- Hinges a hydraulic damper to the lever of a prosthetic knee head. Datum: middle of the pin.
- Damper eye: 12 mm wide, with a lined bush of 10 mm bore and 10 mm length, centred. It turns about 130° on the pin at every full bend.
- Knee head: a fork with a 12.4 mm slot and 10 mm holes. Round each hole its outer face is recessed 15 mm wide, with the floors at 14 mm either side of the middle.
- Nothing may stand out beyond 18 mm from the middle, where the shin's fork begins.
- Load: 6.4 kN across the pin at most.
- It must come out for service from either side. Damp, some rain.
- 1,000 a year.

The bush needs a hard, smooth, rust-free journal, so the pin is 420 stainless, turned, hardened and ground to 9.98 mm. At 28 mm long its ends lie flush with the recess floors.

To hold it I tap M4 in both ends, 8.5 mm deep. A screw and a disc on each end then bear on the recess floors and stay inside the 18 mm limit, and either end can be undone. The threads reach past the shear planes, so I count only the ring of metal there: 6,400 / (2 × 65.7 mm²) = 49 MPa. Bending in the solid middle is about 25 N m, or 250 MPa, which hardened steel takes. Pressure on the bush is 64 MPa. Long chamfers lead the pin through the lining without scraping it.

The part in CadQuery (millimetres):

```python
"""Rod pin."""

import math
import cadquery as cq

LEAD_IN = 0.5
PIN_D = 10
ROD_PIN_L = 28
PIN_TAP = 8.5
SLIP = 0.02  # off the shaft, in a located fit
PITCHES = {1.6: 0.35, 2: 0.4, 2.5: 0.45, 3: 0.5, 4: 0.7, 5: 0.8, 6: 1, 8: 1.25, 10: 1.5}


def turned(*points):
    """The outline (r, z) revolved about z."""
    return cq.Workplane("XZ").polyline(points).close().revolve(360, (0, 0), (0, 1))


def point_length(d):
    return d / 2 / math.tan(math.radians(59))


def tap_drill(d, depth):
    """Diameter and depth of the hole for a coarse thread that deep."""
    return d - PITCHES[d], depth + 2 * PITCHES[d]


def tapped(d, depth):
    core, deep = tap_drill(d, depth)
    return turned((0, 0), (d / 2, 0), (d / 2, depth), (core / 2, depth), (core / 2, deep), (0, deep + point_length(core)))


def rod(d, length):
    r, h = d / 2, length / 2
    return turned((0, -h), (r - LEAD_IN, -h), (r, 1 - h), (r, h - 1), (r - LEAD_IN, h), (0, h))


length = ROD_PIN_L

hole = tapped(4, PIN_TAP).translate((0, 0, -length / 2))

result = rod(PIN_D - SLIP, length).cut(hole).cut(hole.mirror("XY"))
```
